The front cover of an indoor truck stands on its base plate and has to come off for service. Four small brackets tie the two together.

- Cover: upright, flat at these places, 1.5 mm mild steel, painted after the brackets are on.
- Base plate: level, 5 mm thick, at 90° to the cover. Each bracket has a 6 mm hole in it, 24 mm in from the cover's inner face.
- An M5 × 10 screw comes up through that hole from below. Nobody can hold a nut above it.
- Load: a kick of 100 N against the cover, 30 mm above the plate, taken by one bracket.
- Height: the cover ends 86 mm above the plate, and nothing may show over it.
- Need: 400 a year.

Since no nut can be held, the bracket itself must carry the thread. An angle bent from 5 mm S235 gives M5 one full diameter, and the 10 mm screw ends level with its top: 5 mm of base plate, 5 mm of thread.

Both legs are 35 mm long and 24 mm wide. The tapped hole is 24 mm from the heel, under the hole in the plate, with 11 mm of leg beyond it. The upright leg lies flat on the cover and is welded to it, well below the cover's edge.

The kick bends both legs with 100 N × 30 mm = 3,000 N·mm. The weakest section is at the tapped hole, where 19 × 5 mm remain; there it makes 38 MPa, far below the steel's 235.

The inner bend radius is 5 mm, equal to the thickness. The piece is symmetrical, so it fits all four places.

The model, in FreeCAD:

```python
"""Cleat."""

import math
import FreeCAD as App
import Part
from FreeCAD import Vector

PLATE = 5
CLEAT_LEG = 35
CLEAT_W = 24
CLEAT_HOLE = 24


def point(y, z):
    """A profile point on the cleat's -x side."""
    return Vector(-CLEAT_W / 2, y, z)


def bend(start, end, radius):
    """A quarter arc around the centre shared by both bend radii."""
    middle = 2 * PLATE - radius * math.sqrt(0.5)
    return Part.Arc(start, point(middle, middle), end).toShape()


def make_cleat():
    outer_start = point(0, 2 * PLATE)
    outer_end = point(2 * PLATE, 0)
    inner_start = point(2 * PLATE, PLATE)
    inner_end = point(PLATE, 2 * PLATE)

    foot = Part.makePolygon([outer_end, point(CLEAT_LEG, 0), point(CLEAT_LEG, PLATE), inner_start])
    upright = Part.makePolygon([inner_end, point(PLATE, CLEAT_LEG), point(0, CLEAT_LEG), outer_start])
    outline = Part.Wire(
        [bend(outer_start, outer_end, 2 * PLATE)]
        + foot.Edges
        + [bend(inner_start, inner_end, PLATE)]
        + upright.Edges
    )
    part = Part.Face(outline).extrude(Vector(CLEAT_W, 0, 0))

    hole = Part.makeCylinder(5 / 2, PLATE + 2, Vector(0, CLEAT_HOLE, -1))
    return part.cut(hole)


result = make_cleat()
Part.show(result)
```
